In a geared pan drive, this plate holds the shaft's upper bearing and the gearmotor at the right distance from each other. It rests on three pillars at radius 35.5 from the shaft axis, at 0, 120 and 240 degrees, each with a 6 mm spigot 1.7 mm long and an M4 thread; from below it takes a bearing cup with a 38.5 mm pilot and M3 screws at radius 23.4 on the same angles, and on top a gearmotor whose 10 mm boss, 2.5 mm long, lies 34 mm from the axis at 180 degrees, with M3 screws 52 mm out and 29 mm to each side. The 9.3 mm pinion must go in with the motor and mesh without adjustment; the bearing pushes sideways with up to 360 N and the teeth with 110 N, indoors, in 3,000 drives a year.

What matters is the 34 mm between bearing and motor. The outline is therefore laser-cut from 3 mm steel sheet, and the cup's bore and the motor's pilot are then finished in one set-up. The pilot is reamed to 10 mm, so the 9.3 mm pinion passes through it and the motor's boss then centres itself: the mesh needs no setting.

Three spigots in three tight holes would fight each other. One hole is reamed round, one is a slot 0.4 mm longer than wide that points toward it, and the third is 0.4 mm larger.

Three millimetres gives an M3 screw six turns of thread, so cup and motor need no nuts. It is also thicker than the spigots are long, so the M4 heads clamp the plate and not the pillars. The outline is a band drawn round the pillars and motor screws, with one window beyond the pilot. Zinc plating is enough indoors.

The model, in build123d:

```python
"""Pan plate. Z is the shaft axis, the motor's side is up, and the underside lies at z = 15."""

import math
from collections import namedtuple
from dataclasses import dataclass
from functools import cache
from build123d import *

TILT_Z = 204
BOSS_TOP = 39
TOP_SCREW = (-33, 227)
TOP_SEAT = 38.5
BOX_X0 = 19
BOX_BACK = 2.5
WALL = 3.5  # under each bearing seat
SEAT_Z, WALL_X = 70.5, -8.5
Bearing = namedtuple("Bearing", "bore outer width inner_ring")
MAIN = Bearing(20, 32, 7, 23.8)
BOSS = 38.5
NUT_T = 6
LOCK_WASHER = (21, 30, 1.5)  # bore, outside and thickness
PILLAR_R = 35.5
SPIGOT_D = 6
SPIGOT_FLOAT = 0.4
PLATE_Z, PLATE_T, PLATE_BEND, BORE_STOCK = 15, 3.04, 2.4, 0.4
CUP_SCREW_R = 23.4
TRIPOD = (0, 120, 240)
MODULE = 0.5
WHEEL_TEETH = 120
PINION_TEETH = 16
SEAT_L = 10.5
MOTOR_BOSS = 10
MOTOR_OFFSET = 18
MOTOR_EARS = 29
BOARD_AT = -51.25
BOARD_HOLES = (42.5, 54)
CLIP_SCREWS = ((-66, 34.5), (-30, 34.5))  # only for a tilt drive's plate, not cut here
CENTRES = MODULE * (WHEEL_TEETH + PINION_TEETH) / 2
NEAR = -WALL - MAIN.width  # foot of the main bearing


@dataclass(frozen=True, eq=False)
class Stage:
    """One axis with its gearing. Z runs from the main bearing toward the motor plate, and the pinion lies on -X."""

    plane: Plane
    collar_l: float
    gearhead: float
    finger_angle: float
    finger_r: float  # inner face
    finger_w: tuple  # at the root and at the tip
    finger_l: tuple  # from the bend to the narrow part and to the tip
    pin_angle: float
    pin_r: float

    seat = property(lambda s: NEAR - s.collar_l - SEAT_L)  # the face that the lock washer bears on
    nut = property(lambda s: s.seat - LOCK_WASHER[2])
    start = property(lambda s: s.nut - NUT_T - 0.5)
    lever_r = property(lambda s: s.pin_r + 2)
    post_r = property(lambda s: s.lever_r + 3.3)


def polar(r, angle):
    return (r * math.cos(math.radians(angle)), r * math.sin(math.radians(angle)))


PAN = Stage(Plane((0, 0, SEAT_Z), (1, 0, 0), (0, 0, 1)), collar_l=SEAT_Z + NEAR - BOSS_TOP, gearhead=50,
            finger_angle=-90, finger_r=38, finger_w=(5.5, 5), finger_l=(2.5, 4.2), pin_angle=0, pin_r=26)
TILT = Stage(Plane((WALL_X, 0, TILT_Z), (0, 0, 1), (-1, 0, 0)), collar_l=BOX_X0 + BOX_BACK - SEAT_L - WALL_X + NEAR, gearhead=100,
             finger_angle=0, finger_r=28.4, finger_w=(22, 8), finger_l=(5.5, 13.8), pin_angle=90, pin_r=24.5)
PILLARS, CUP_SCREWS = ([polar(r, a) for a in TRIPOD] for r in (PILLAR_R, CUP_SCREW_R))
PLATE_TOP = PLATE_Z + PLATE_T
FOOT = (Align.CENTER, Align.CENTER, Align.MIN)
PITCH = {2: 0.4, 3: 0.5, 4: 0.7}
Drilling = namedtuple("Drilling", "at along d depth thread ream", defaults=(0, False))
Sheet = namedtuple("Sheet", "plane thickness radius face flanges")


def tapped(at, along, size, length, through=False):
    return Drilling(Vector(at), Vector(along), size, length + (3.6 if through else 2.4), length + 1.4 * through)


def reamed(at, along, d, depth):
    return Drilling(Vector(at), Vector(along), d, depth + 2.5, 0, True)


@cache
def hole_shape(d, depth, thread):
    """A drilled hole along +Z, depth to the drill's point, with its thread at the major diameter."""
    core = d - PITCH[d] if thread else d
    mouth = [(d, -0.2), (d, thread), (core, thread)] if thread else [(d, -0.2)]
    with BuildPart() as hole:
        lathe([(0, -0.2), *mouth, (core, depth - 0.3 * core), (0, depth)])
    return hole.part


def drill(holes):
    add([Plane(hole.at, z_dir=hole.along) * hole_shape(hole.d, hole.depth, hole.thread) for hole in holes], mode=Mode.SUBTRACT)


def lathe(profile, mode=Mode.ADD, plane=Plane.XY):
    """Revolves a list of (diameter, z) about the plane's Z."""
    with BuildSketch(Plane(plane.origin, plane.x_dir, -plane.y_dir)) as section:
        Polygon(*[(d / 2, z) for d, z in profile], align=None)
    revolve(section.sketch, Axis(plane.origin, plane.z_dir), mode=mode)


def fold(sheet):
    """A flat face with flanges bent square to it."""
    t, r = sheet.thickness, sheet.radius
    extrude(sheet.plane * sheet.face, t, dir=sheet.plane.z_dir)
    for flange in sheet.flanges:
        edge = sheet.plane.location * Pos(*flange.at, t / 2) * Rot(0, 0, flange.heading - 90)
        with BuildSketch(edge) as strip:
            Rectangle(flange.width, t)
        revolve(edge * Rot(90, 0, 0) * strip.sketch_local, Axis((0, 0, flange.way * (r + t / 2)), (flange.way, 0, 0)).located(edge), 90)
        leg = Plane(edge * Pos(0, r + t / 2, flange.way * (r + t / 2)) * Rot(90 * flange.way, 0, 0))
        extrude(leg * flange.leg, t / 2, dir=leg.z_dir, both=True)


def belt(*circles):
    """The outline of a band drawn round circles (x, y, r), given counterclockwise."""
    ends = []
    for (x0, y0, r0), (x1, y1, r1) in zip(circles, circles[1:] + circles[:1]):
        normal = math.degrees(math.atan2(y1 - y0, x1 - x0) - math.acos((r0 - r1) / math.hypot(x1 - x0, y1 - y0)))
        ends.append((Vector(x0, y0) + polar(r0, normal), Vector(x1, y1) + polar(r1, normal)))
    with BuildSketch() as shape:
        with BuildLine():
            for (a, b), (c, _) in zip(ends, ends[1:] + ends[:1]):
                Line(a, b)
                TangentArc(b, c, tangent=b - a)
        make_face()
    return shape.sketch


MOTOR_SCREWS = [(-CENTRES - MOTOR_OFFSET, s * MOTOR_EARS) for s in (1, -1)]
STANDOFFS = [(BOARD_AT + x * BOARD_HOLES[0] / 2, y * BOARD_HOLES[1] / 2) for x in (1, -1) for y in (1, -1)]
EAR_X = TOP_SCREW[1] - TILT_Z
FREE_PILLAR, ROUND_PILLAR, SLOT_PILLAR = PILLARS  # a plate is placed by a reamed hole and a slot; the third spigot has room all round


def plate_holes(stage):
    """The motor's boss sits in a reamed pilot, which sets the gears' centres. Its pinion passes through that hole."""
    on_top, down = lambda at: Vector(*at, PLATE_TOP), Vector(0, 0, -1)
    screws = [*CUP_SCREWS, *MOTOR_SCREWS, *((*STANDOFFS, *CLIP_SCREWS) if stage is TILT else ())]
    holes = [
        *[tapped(on_top(at), down, 3, PLATE_T, through=True) for at in screws],
        reamed(on_top((-CENTRES, 0)), down, MOTOR_BOSS, PLATE_T + 2),
        reamed(on_top(ROUND_PILLAR), down, SPIGOT_D, PLATE_T + 1),
        Drilling(on_top(FREE_PILLAR), down, SPIGOT_D + SPIGOT_FLOAT, PLATE_T + 3),
    ]
    if stage is TILT:
        holes += [tapped((EAR_X, s * TOP_SEAT, WALL_X - TOP_SCREW[0]), (0, -s, 0), 3, PLATE_T, through=True) for s in (1, -1)]
    return holes


def plate_sheet(blank, window, flanges=()):
    with BuildSketch() as face:
        add(blank)
        Circle(BOSS / 2 - BORE_STOCK, mode=Mode.SUBTRACT)
        with Locations(SLOT_PILLAR):
            Circle(SPIGOT_D / 2 - BORE_STOCK, mode=Mode.SUBTRACT)
        add(window, mode=Mode.SUBTRACT)
    return Sheet(Plane.XY.offset(PLATE_Z), PLATE_T, PLATE_BEND, face.sketch, flanges)


def pan_plate_sheet():
    front, left, right = PILLARS
    with BuildSketch() as window:
        with Locations((-48, 0)):
            RectangleRounded(8, 40, 3)
    return plate_sheet(belt((*front, 6), (*left, 6), (*MOTOR_SCREWS[0], 5), (*MOTOR_SCREWS[1], 5), (*right, 6)), window.sketch)


stage = PAN
sheet = pan_plate_sheet()

with BuildPart() as plate:
    fold(sheet)
    Cylinder(BOSS / 2, PLATE_TOP, align=FOOT, mode=Mode.SUBTRACT)
    with BuildSketch():
        with Locations(SLOT_PILLAR):
            SlotCenterToCenter(SPIGOT_FLOAT, SPIGOT_D, rotation=90)
    extrude(amount=PLATE_TOP, mode=Mode.SUBTRACT)
    drill(plate_holes(stage))

result = plate.part
```
